The fab's air, nitrogen and cooling water come up from the floor into the wafer-handling module, and three exhaust lines go down to the scrubber. Design the fixed point where both sides meet.

It stands on an 8 mm steel shelf, over an opening of 240 x 30 mm. Measured from one end of the opening, along its middle, the lines cross at:

- 18, 54 and 90 mm: exhaust tubes, 25.4 mm outside
- 126 mm: air, 6 bar
- 162 mm: nitrogen, up to 7 bar
- 198 and 222 mm: water in and out, 4 bar

The last four take sealed M14 x 1.5 fittings with 12 mm of thread, from above and from below. A regulator 38 mm square sits on top of the nitrogen port. Its spring cap, 34 mm thick, reaches 60 mm from the port's axis to one side, 23 to 57 mm above the port. Nothing may turn or shift when fittings are tightened. It works in a clean room. We need 20 a year.

Seven lines have to pass one shelf, and water runs through bare threads that can't be painted. So this is a single block of 304, 252 x 40 x 40 mm, milled, drilled and tapped.

It overlaps the opening by 6 mm at each end and 5 mm at each side. On that seat it is welded to the shelf, so tightening a fitting can't turn it. It is passivated before welding, since the acid would attack the shelf.

The four M14 ports are tapped right through. A height of 40 mm takes 12 mm of thread from each face and leaves 16 mm between the two fittings.

The exhaust holes are 25.7 mm right through. At 25.4 mm, the tube's own size, a tube wouldn't go in. Between them 10.3 mm of steel is left, and 7.15 mm beside them. The 0.3 mm of play doesn't seal, so a short tube goes right through each, is welded all round to the top face, and takes the lines on its two ends. With its cap turned square to the row, the regulator reaches 19 mm along it from its axis, which stays 17 mm short of the neighbouring ports' axes. While it is screwed in, the cap sweeps out to 62 mm. That takes in all the other M14 ports and the side of the nearest exhaust tube, at 59.3 mm. So the regulator goes in before the other fittings and lines on top, and the short tubes end 20 mm above the block, 3 mm under the cap.

CAD program (OpenSCAD, mm):

```openscad
// Service block.
// The fab's air, nitrogen and water are screwed into it from below; the scroll pump and both relief valves blow through it to the scrubber.
// x = 0 lies 174 mm from the end of the opening that the brief measures from; z = 0 is the shelf's top.

$fn = 96;

INCH = 25.4;
SENSOR_PORT = 14;
SERVICE_EXHAUSTS = [-84, -120, -156];  // chamber, lock, pump
EXHAUST_HOLE = INCH + 0.3;  // a short tube goes right through, and is welded all round to the top face
SERVICE_L = 252;
SERVICE_W = 40;
SERVICE_R = 4;
SERVICE_MID = -54;
SERVICE_H = 40;
SERVICE_PITCH = 24;
SERVICE_PORTS = [for (k = [-2, -0.5, 1, 2]) k * SERVICE_PITCH];  // air, nitrogen, water in, water out
eps = 0.01;

module pad(w, h, r, height) {
    linear_extrude(height)
        offset(r)
            square([w - 2 * r, h - 2 * r], center = true);
}

module bore(d, height) {
    translate([0, 0, -eps])
        cylinder(d = d, h = height + 2 * eps);
}

module service_block() {
    difference() {
        translate([SERVICE_MID, 0, 0])
            pad(SERVICE_L, SERVICE_W, SERVICE_R, SERVICE_H);

        for (x = SERVICE_EXHAUSTS)
            translate([x, 0, 0])
                bore(EXHAUST_HOLE, SERVICE_H);

        // a sealed fitting goes into each end
        for (x = SERVICE_PORTS)
            translate([x, 0, 0])
                bore(SENSOR_PORT, SERVICE_H);
    }
}

service_block();
```
